Hoses and cables for a welding torch enter a thin steel tube, 38.1 mm outside with a 0.4 mm wall, that turns up to 190° each way at 1 rev/min. They also slide 47 mm in and out, so the tube's sharp end needs a mouth that will not cut them. Taking the tube's end as datum, a fixed motor ends 6 mm forward of it and comes to 19.8 mm from the axis. Behind that, fixed leads keep 30 mm away from the axis. The tube is first passed through a 41 mm hole in a fixed plate. Twelve are needed a year.

The mouth has to be wider than the 41 mm hole, so it is a separate cuff, bonded on once the tube is through. It carries almost no load. I turn it from aluminium tube, 44.1 mm outside and 10 mm long.

The 38.2 mm socket covers 5 mm of the tube, with a small cone to lead it on. That keeps the cuff 1 mm behind the motor, which its 22 mm radius would otherwise hit. A 1 mm land at 37.3 mm, the tube's own bore, covers the sharp end. Behind it the bore opens in two cones, first to 38.8 mm at about 17° and then to 41.8 mm at 45°, so a hose bends over two shallow edges instead of one square one. The rim is still 1.15 mm thick.

The part in CadQuery (millimetres):

```python
"""Guide cuff. The guide tube's flared mouth. x runs forward along the tube's axis, and the tube's end lies at x = -363"""

import cadquery as cq

GUIDE_TUBE_D, GUIDE_TUBE_WALL, GUIDE_TUBE_END = 38.1, 0.4, -363

bore, end = GUIDE_TUBE_D - 2 * GUIDE_TUBE_WALL, GUIDE_TUBE_END

result = (
    cq.Workplane("XY")
    .polyline([
        (end + 5, (GUIDE_TUBE_D + 6) / 2),
        (end - 5, (GUIDE_TUBE_D + 6) / 2),
        (end - 5, (bore + 4.5) / 2),
        (end - 3.5, (bore + 1.5) / 2),
        (end - 1, bore / 2),
        (end, bore / 2),
        (end, (GUIDE_TUBE_D + 0.1) / 2),
        (end + 4.6, (GUIDE_TUBE_D + 0.1) / 2),
        (end + 5, (GUIDE_TUBE_D + 0.9) / 2),
    ])
    .close()
    .revolve(360, (0, 0, 0), (1, 0, 0))
)
```
